Design the sheet for the outer ring of a servo motor's stator core. The stack is 58 mm long and closes the flux between twelve teeth.
- Teeth: a separate star, one tooth every 30° from 0°, each 4.6 mm wide, 53 mm across their rounded ends; the yoke must hold them tightly when cold and slip over them at 150 °C
- Coils on the teeth reach 25.8 mm from the axis
- Four steel tubes, 4.8 mm outside, are pressed in at (±25.5, ±15.5) mm
- The motor's outside is a cross 60 mm across with arms 40 mm wide and hollows of 5 mm radius; at least 1 mm of resin must cover the steel
- Flux alternates at 200 Hz at rated speed and 333 Hz at top speed
- The rotor has eight poles; the winding is in star, with 172 turns in series a phase, and takes 107 V between leads at rated speed and load
- 2,320,000 sheets a year

Alternating flux calls for thin sheets, and more than two million a year calls for a progressive die. I take 0.5 mm M400-50A strip that comes with bonding varnish, so the stack needs no welds or rivets.

The outline is the motor's cross drawn in by 1.3 mm for the resin. The window has twelve flats 25.9 mm from the axis, just outside the coils. A notch in each flat takes a tooth's end: 4.7 mm wide for 0.05 mm of play a side, and 52.98 mm across for 0.02 mm of press. Heating by 130 K opens it about 0.08 mm, enough to slip on.

Between the teeth the ring is thinnest at the hollows, at 2.4 mm. With eight poles the ring's peak flux is 1/√3 of a tooth's, so it would need 2.7 mm there to run no denser than the teeth. At rated load, 62 V a phase at 200 Hz over 172 turns makes 0.40 mWb a tooth: 1.5 T in the tooth and 1.7 T at the hollows. That is close to saturation, but 1 mm to either side the ring is 2.7 mm thick again, so I accept it. At peak torque the hollows saturate before the teeth. The tube holes are 4.78 mm, for a light press, and lie almost behind a tooth, where its flux divides. They leave 0.8 mm to the outline.

The part in build123d (millimetres):

```python
"""Yoke lamination."""

from build123d import *

FRAME = 60
ARM = 40  # width of each arm of the cross section
ARM_LEAN = 0.3  # the arms widen by this toward their roots
EDGE_R, HOLLOW_R = 2, 5
BOLT_PLACE = (25.5, 15.5)
BOLTS = [(i * BOLT_PLACE[0], j * BOLT_PLACE[1]) for i, j in ((1, 1), (-1, 1), (-1, -1), (1, -1))]
TUBE_D = 4.8
TUBE_PRESS = 0.02
LAMINATION_T = 0.5
TEETH = 12
TOOTH_W = 4.6
STAR_D = 53
SLOT_OUT = 25.9
STAR_PRESS, NOTCH_PLAY = 0.02, 0.1  # the yoke goes on at 150 C, when it is 0.06 clear of the star
SKIN = 1.3  # resin over the yoke


def cross_corners(inset=0):
    """The body's section, drawn in by inset: x, y and the radius of each corner."""
    half, arm = FRAME / 2 - inset, ARM / 2 - inset
    quarter = [(half, arm, EDGE_R - inset), (arm + ARM_LEAN, arm + ARM_LEAN, HOLLOW_R + inset), (arm, half, EDGE_R - inset)]
    return [(x * c - y * s, x * s + y * c, r) for c, s in ((1, 0), (0, 1), (-1, 0), (0, -1)) for x, y, r in quarter]


def rounded_outline(corners):
    with BuildSketch() as outline:
        Polygon(*[c[:2] for c in corners], align=None)
        for x, y, r in corners:
            if r:
                fillet(outline.vertices().sort_by_distance((x, y, 0))[0], r)
    return outline.sketch


with BuildPart() as yoke:
    with BuildSketch():
        add(rounded_outline(cross_corners(SKIN)))
        with BuildSketch(mode=Mode.SUBTRACT):  # a notch takes the end of each tooth
            with PolarLocations(0, TEETH):
                Rectangle(STAR_D, TOOTH_W + NOTCH_PLAY, align=(Align.MIN, Align.CENTER))
            Circle((STAR_D - STAR_PRESS) / 2, mode=Mode.INTERSECT)
            RegularPolygon(SLOT_OUT, TEETH, major_radius=False, rotation=180 / TEETH)
        with Locations(BOLTS):
            Circle((TUBE_D - TUBE_PRESS) / 2, mode=Mode.SUBTRACT)
    extrude(amount=LAMINATION_T)

result = yoke.part
```
